Design a robot's turning frame, from base to shoulder. Datum: turning axis and floor, x forward.

- Reducer 1, below: 245 flange against z 220, 210 body to z 246, sixteen M8 on 228; its 156 gear ends at z 262.
- Cable tube: 60 press seat, z 266 to 290.
- Motor 1, shaft down: x -85.74, y 49.50, face z 285.
- Motor 2: x 150, z 445, face y 62. Both have 95 spigots, four M8 on 130.
- Reducer 2, opposite: 225 flange against y -46, 186 body to y -34, gears to y -26, sixteen M10 on 205.
- Lower arm: hub face y -83; its bumpers (68 off midline, 141 to 203 from shoulder, y -111 to -85) meet stops at 156.5° and -96.5°.
- Stop pin: 36 across at x 168, 10 mm pivot at z 276, swings 20°; wear plates at z 248, M6 at x 172, y ±41.

Peaks: 2,450 N m turning, 2,971 shoulder. Gears run in oil. 1,500 yearly.

Two gear rooms at right angles, joined by a stiff neck, call for a cored casting. I choose ductile iron, sand-cast round three cores and milled from five sides.

The turntable is 284 mm across. That leaves 18 mm of iron outside the 248 mm flange seat. The gear room's ceiling is at z 266, 4 mm above the gear. Both reducers have bored pilots, so their screws only clamp.

On its way down to the turntable the neck widens sideways, from 114 to 182 mm. The cable tube comes up into an open well beside motor 1, from which the cables can leave upward.

The arm's stops are cast on as solid blocks, with faces at the two end angles. A pocket round the pin's pivot stops the pin at 20°, and the pivot is held in iron on both sides of the pin. Plugged oil ways reach both gear rooms from outside.

The part in CadQuery (millimetres):

```python
"""Frame."""

import math
import cadquery as cq


class Land:  # a flat
    def __init__(self, name, side, corners, top, floor):
        self.name, self.side, self.corners, self.top, self.floor = name, side, corners, top, floor


class Seat:  # round; a fit has a lead-in at its top
    def __init__(self, name, side, spots, d, top, floor, fit=False):
        self.name, self.side, self.spots, self.d, self.top, self.floor, self.fit = name, side, spots, d, top, floor, fit


DRILL_POINT = 140


class Holes:  # drill, ream or tap
    def __init__(self, name, side, spots, d, top, floor, kind="drill"):
        self.name, self.side, self.spots, self.d, self.top, self.floor, self.kind = name, side, spots, d, top, floor, kind


class Gear:
    def __init__(self, module, teeth):
        self.module, self.teeth = module, teeth


CENTRE = [(0, 0)]


def polar(r, angle, at=(0, 0)):
    return at[0] + r * math.cos(math.radians(angle)), at[1] + r * math.sin(math.radians(angle))


def ring(count, d, first=0, at=(0, 0)):
    return [polar(d / 2, first + 360 * k / count, at) for k in range(count)]


def oblong(u0, u1, v0, v1, r=0):
    return [(u0, v0, r), (u1, v0, r), (u1, v1, r), (u0, v1, r)]


def square(width, r, at=(0, 0), turn=0):
    return [(*p, r) for p in ring(4, width * math.sqrt(2), 45 + turn, at)]


def moved(corners, at):
    return [(u + at[0], v + at[1], *r) for u, v, *r in corners]


def swung(x, z, angle, at=(0, 0)):
    """A point of the XZ plane after a turn about Y."""
    return polar(z, 90 - angle, polar(x, -angle, at))


SHOULDER = (150, 445)
RANGES = ((-180, 180), (-95, 155), (-180, 75), (-400, 400), (-120, 120), (-400, 400))
OVERRUN = 1.5  # degrees from the end of a range to its damper
DRAFT, LEAD_IN = 1.5, 0.5
PITCH = {6: 1, 8: 1.25, 10: 1.5}
PLUG_TAP = 13
NOTCH = 4  # a gauge blade so thick enters the notches on both sides of a joint when its axis is at zero


def zero_notch(side, start, end, top, floor):
    (u0, u1), (v0, v1), r = *map(sorted, zip(start, end)), NOTCH / 2
    return Land("zero notch", side, oblong(u0 - r, u1 + r, v0 - r, v1 + r, r), top, floor)


LARGE_MOTOR = dict(width=120, spigot=95, circle=130)
MOTOR_1_BEARING = 150  # degrees round axis 1
MOTOR_1_FACE = 285
MOTOR_2_FACE = 62
REDUCER_1 = dict(body=210, flange=245, case_bolts=ring(16, 228, 11.25), tube=60, wheel=Gear(1.5, 102))
REDUCER_2 = dict(body=186, flange=225, case_bolts=ring(16, 205, 11.25))
PINION_1 = Gear(1.5, 30)


def centres(a, b):
    return a.module * (a.teeth + b.teeth) / 2


MOTOR_1_AT = polar(centres(PINION_1, REDUCER_1["wheel"]), MOTOR_1_BEARING)
TURNTABLE_R, FRAME_BOTTOM, FRAME_CEILING, FRAME_SEAM, CHIN = 142, 187, 266, -80, 248
TURNTABLE = [(0, FRAME_BOTTOM - 3), (TURNTABLE_R, FRAME_BOTTOM - 3), (TURNTABLE_R, 252, 12), (112, 274, 20), (0, 286)]
SHOULDER_DRUM = [(0, FRAME_SEAM - 3), (122, FRAME_SEAM - 3), (125, 0), (124, 16, 20), (84, 56, 10), (82, MOTOR_2_FACE + 3), (0, MOTOR_2_FACE + 3)]
NECK = [(252, 28, 156, -78, 104), (300, 30, 168, -74, 92), (345, 30, 198, -72, 74), (400, 40, 236, -70, 44)]  # z, x0, x1, y0, y1
NECK_WINDOW = [(54, 294, 8), (144, 294, 8), (150, 316, 8), (100, 326, 40), (54, 358, 8)]
LEDGE = [(0, oblong(-58, 100, 240, 312, 8)), (-104, oblong(-54, 96, 244, 308, 8)), (-136, oblong(-44, 78, 246, 270, 8))]
FRONT_STOP = [(100, CHIN - 3, 3), (*swung(68, 190, RANGES[1][1] + OVERRUN - 0.8, SHOULDER), 5), (*swung(68, 132, RANGES[1][1] + OVERRUN - 0.8, SHOULDER), 5), (100, 296, 3)]
REAR_STOP = [(-42, 262, 4), (50, 262, 4), (50, 362, 4), (*swung(-68, 128, RANGES[1][0] - OVERRUN + 0.8, SHOULDER), 5), (*swung(-68, 196, RANGES[1][0] - OVERRUN + 0.8, SHOULDER), 6)]
PIN_BOSS, PIN_BOSS_HALF = [(120, CHIN - 4, 4), (199, CHIN - 4, 4), (199, 296, 40), (186, 345, 8), (120, 345, 4)], 52
STOP_PIN_X, STOP_PIN_D, STOP_PIN_PIVOT, STOP_PIN_SWING = 168, 36, 276, 20


def stop_pin_reach(z):
    """How far aside the swung pin's flank lies at this height."""
    swing = math.radians(STOP_PIN_SWING)
    return round((STOP_PIN_PIVOT - z) * math.tan(swing) + STOP_PIN_D / 2 / math.cos(swing) + 0.05, 1)


BRACKET_SCREWS = [(STOP_PIN_X + 4, y) for y in (-41, 41)]
SHOULDER_RIB = oblong(98, 124, 540, 577, 8)
MOTOR_1_PAD = [(-172, 0, 6), (-66, -42, 14), (40, -42), (40, 50), (-108, 138, 16), (-170, 30, 16)]
MOTOR_1_PAD_SIDE = [(-60, 238), (0, 234), (150, 246), (150, MOTOR_1_FACE + 2), (0, MOTOR_1_FACE + 5), (-60, MOTOR_1_FACE + 3.5)]
CABLE_WELL = oblong(-70, 40, -40, 60)
FRAME_CHAMBER_1 = [(0, 180), (120, 180), (119, 217), (102, 217), (101, 244), (79, 244), (78, 263), (26, 263), (26, 300), (0, 300)]
FRAME_CHAMBER_2 = [(0, -90), (110, -90), (109, -49), (90, -49), (89, 14, 12), (58, 44, 8), (24, 44), (24, 70), (0, 70)]
FRAME_PLUG_1, FRAME_PLUGS_2 = (20, 257), [polar(76, a, SHOULDER) for a in (180, 270)]
FRAME_CUTS = [
    Seat("rim", "-Z", CENTRE, 2 * TURNTABLE_R + 4, FRAME_BOTTOM - 3, FRAME_BOTTOM),
    Seat("reducer 1 flange", "-Z", CENTRE, REDUCER_1["flange"] + 3, FRAME_BOTTOM, 220),
    Seat("reducer 1 pilot", "-Z", CENTRE, REDUCER_1["body"], 220, 247, True),
    Seat("centre gear room", "-Z", CENTRE, 164, 247, FRAME_CEILING),
    Seat("cable protector", "-Z", CENTRE, REDUCER_1["tube"], FRAME_CEILING, 292, True),
    Land("stop brackets", "-Z", oblong(148, 212, -62, 62, 11), CHIN - 6, CHIN),
    Land("stop pin pocket", "-Z", oblong(STOP_PIN_X - 18.5, STOP_PIN_X + 18.5, -stop_pin_reach(CHIN), stop_pin_reach(CHIN), 16), CHIN - 6, STOP_PIN_PIVOT + 22),
    zero_notch("-Z", (0, TURNTABLE_R - 5), (0, TURNTABLE_R + 3), FRAME_BOTTOM, FRAME_BOTTOM + 6),
    Holes("reducer 1 screws", "-Z", REDUCER_1["case_bolts"], 8, 220, 237, "tap"),
    Holes("bracket screws", "-Z", BRACKET_SCREWS, 6, CHIN, CHIN + 14, "tap"),
    Seat("seam", "-Y", [SHOULDER], 248, FRAME_SEAM - 3, FRAME_SEAM),
    Seat("reducer 2 flange", "-Y", [SHOULDER], REDUCER_2["flange"] + 3, FRAME_SEAM, -46),
    Seat("reducer 2 pilot", "-Y", [SHOULDER], REDUCER_2["body"], -46, -24, True),
    Seat("oil plug seat", "-Y", [FRAME_PLUG_1], 20, -142, -132),
    zero_notch("-Y", *moved([(-126, 0), (-120, 0)], SHOULDER), FRAME_SEAM, FRAME_SEAM + 6),
    Holes("reducer 2 screws", "-Y", moved(REDUCER_2["case_bolts"], SHOULDER), 10, -46, -27, "tap"),
    Holes("oil way", "-Y", [FRAME_PLUG_1], 8.5, -132, -74),
    Holes("oil plug", "-Y", [FRAME_PLUG_1], 10, -132, PLUG_TAP - 132, "tap"),
    Seat("motor 2 face", "+Y", [SHOULDER], 174, MOTOR_2_FACE + 8, MOTOR_2_FACE),
    Seat("motor 2 pilot", "+Y", [SHOULDER], LARGE_MOTOR["spigot"], MOTOR_2_FACE, MOTOR_2_FACE - 7, True),
    Holes("motor 2 screws", "+Y", ring(4, LARGE_MOTOR["circle"], 45, SHOULDER), 8, MOTOR_2_FACE, MOTOR_2_FACE - 14, "tap"),
    Holes("oil ways", "+Y", FRAME_PLUGS_2, 8.5, MOTOR_2_FACE, 18),
    Holes("oil plugs", "+Y", FRAME_PLUGS_2, 10, MOTOR_2_FACE, MOTOR_2_FACE - PLUG_TAP, "tap"),
    Land("motor 1 face", "+Z", square(LARGE_MOTOR["width"] + 4, 13, MOTOR_1_AT, MOTOR_1_BEARING), MOTOR_1_FACE + 6, MOTOR_1_FACE),
    Seat("motor 1 pilot", "+Z", [MOTOR_1_AT], LARGE_MOTOR["spigot"], MOTOR_1_FACE, MOTOR_1_FACE - 7, True),
    Seat("pinion 1 room", "+Z", [MOTOR_1_AT], 54, MOTOR_1_FACE - 7, 246),
    Holes("motor 1 screws", "+Z", ring(4, LARGE_MOTOR["circle"], 45 + MOTOR_1_BEARING, MOTOR_1_AT), 8, MOTOR_1_FACE, MOTOR_1_FACE - 13, "tap"),
    Holes("stop pin pivot", "+X", [(0, STOP_PIN_PIVOT)], 10, 199, 138, "ream"),
]


def point(axis, spot, at):
    u, v = spot
    return {"X": (at, u, v), "Y": (u, at, v), "Z": (u, v, at)}[axis[-1]]


def level(axis, at):
    """The workplane across an axis."""
    return cq.Workplane({"X": "YZ", "Y": "XZ", "Z": "XY"}[axis[-1]], origin=point(axis, (0, 0), at))


def bends(corners, inset=0, least=1):
    """Start, middle and end of each rounded corner of an outline, which is first moved inward by inset."""
    spots = [cq.Vector(c[0], c[1], 0) for c in corners]
    way = math.copysign(1, sum(a.cross(b).z for a, b in zip(spots, spots[1:] + spots[:1])))
    out = []
    for k, p in enumerate(spots):
        a, b = (p - spots[k - 1]).normalized(), (spots[(k + 1) % len(spots)] - p).normalized()
        half = math.atan2(a.cross(b).z, a.dot(b)) / 2 * way
        inward = cq.Vector(0, 0, way).cross(a + b).normalized()
        p, r = p + inward * (inset / math.cos(half)), (*corners[k], 0)[2]
        r = r and max(r - math.copysign(1, half) * inset, least)
        reach = r * abs(math.tan(half))
        out.append((p - a * reach, p + inward * math.copysign(r / math.cos(half) - r, half), p + b * reach))
    return out


def outline(plane, corners, inset=0):
    """Draws a closed outline with rounded corners on a workplane."""
    arcs = bends(corners, inset)
    at = arcs[0][0]
    wire = plane.moveTo(at.x, at.y)
    for start, middle, end in arcs:
        if (start - at).Length > 1e-6:
            wire = wire.lineTo(start.x, start.y)
        if (end - start).Length > 1e-6:
            wire = wire.threePointArc((middle.x, middle.y), (end.x, end.y))
        at = end
    return wire.close()


def rod(axis, profile, at=(0, 0)):
    """A round body along an axis, from corners (r, place on the axis)."""
    x_dir, normal = {
        "X": ((0, 0, -1), (0, -1, 0)),
        "Y": ((0, 0, -1), (1, 0, 0)),
        "Z": ((-1, 0, 0), (0, 1, 0)),
    }[axis[-1]]
    plane = cq.Workplane(cq.Plane(point(axis, at, 0), x_dir, normal))
    return outline(plane, profile).revolve(360, (0, 0, 0), (0, 1, 0))


def prism(axis, corners, start, end):
    # the normal of XZ is -Y
    return outline(level(axis, start), corners).extrude(start - end if axis[-1] == "Y" else end - start)


def stack(axis, layers, edge=0, ruled=True):
    """A loft through layers (place, corners, inset); edge rounds the rim of the last."""
    wires = [outline(level(axis, at), *layer).val() for at, *layer in layers]
    solid = cq.Workplane(obj=cq.Solid.makeLoft(wires, ruled))
    last = (">" if layers[-1][0] > layers[0][0] else "<") + axis
    return solid.faces(last).edges().fillet(edge) if edge else solid


def pad(axis, corners, start, end, edge=0):
    """An outline raised from start to end with draft."""
    return stack(axis, [(start, corners), (end, corners, abs(end - start) * math.tan(math.radians(DRAFT)))], edge)


def drill_depth(cut):
    """How far the drill's full diameter goes in ahead of a tap or reamer."""
    return abs(cut.top - cut.floor) + {"drill": 0, "ream": 1, "tap": 2 * PITCH.get(cut.d, 0)}[cut.kind]


def drill_size(cut):
    return {"drill": cut.d, "ream": round(cut.d - 0.2, 1), "tap": round(cut.d - PITCH.get(cut.d, 0) + 0.001, 1)}[cut.kind]


def removed(cut):
    """The solids that a machined feature takes away."""
    out = 1 if cut.side[0] == "+" else -1
    if isinstance(cut, Land):
        return [prism(cut.side, cut.corners, cut.floor, cut.top + out * 0.2).val()]
    r, top = cut.d / 2, cut.top + out * 0.2
    if isinstance(cut, Seat):
        mouth = [(r, cut.top - out * LEAD_IN), (r + LEAD_IN + 0.2, top)] if cut.fit else [(r, top)]
        profile = [(0, cut.floor), (r, cut.floor), *mouth, (0, top)]
    else:
        core, end = drill_size(cut) / 2, cut.top - out * drill_depth(cut)
        step = [] if cut.kind == "drill" else [(core, cut.floor), (r, cut.floor)]
        profile = [(0, end - out * core / math.tan(math.radians(DRILL_POINT / 2))), (core, end), *step, (r, top), (0, top)]
    return [rod(cut.side, profile, spot).val() for spot in cut.spots]


def machine(body, cuts):
    """Cuts the lands and seats one by one, then the holes of each kind, out of the body."""
    for cut in cuts:
        if not isinstance(cut, Holes):
            body = body.cut(cq.Workplane().newObject(removed(cut)), clean=False)
    for kind in ("drill", "ream", "tap"):
        if holes := [hole for cut in cuts if isinstance(cut, Holes) and cut.kind == kind for hole in removed(cut)]:
            body = body.cut(cq.Workplane().newObject(holes), clean=False)
    return body


def frame_skin():
    neck = [(z, [(x0, 0, 200), (x0 + 5, y0, 18), (x1 - 8, y0, 24), (x1, 0, 200), (x1 - 10, y1, 24), (x0 + 5, y1, 18)]) for z, x0, x1, y0, y1 in NECK]
    skin = (
        rod("Z", TURNTABLE)
        .union(stack("Z", neck, ruled=False))
        .union(rod("Y", SHOULDER_DRUM, SHOULDER))
        .union(prism("Z", MOTOR_1_PAD, 220, 300).intersect(prism("X", MOTOR_1_PAD_SIDE, -200, 60)))
        .union(stack("Y", LEDGE, 3))
    )
    for corners, right, left, edge in ((FRONT_STOP, -106, 98, 0), (REAR_STOP, -108, 36, 0), (PIN_BOSS, -PIN_BOSS_HALF, PIN_BOSS_HALF, 2),
                                       (SHOULDER_RIB, -78, 34, 3)):
        skin = skin.union(pad("Y", corners, 0, right, edge).union(pad("Y", corners, 0, left, edge)))
    return skin


def frame_rooms():
    well = prism("Z", CABLE_WELL, MOTOR_1_FACE + 5.5, 372)
    return [rod("Z", FRAME_CHAMBER_1).union(well), rod("Y", FRAME_CHAMBER_2, SHOULDER), prism("Y", NECK_WINDOW, -56, 130)]


frame = frame_skin()
for room in frame_rooms():
    frame = frame.cut(room)
frame = machine(frame, FRAME_CUTS)

result = frame
```
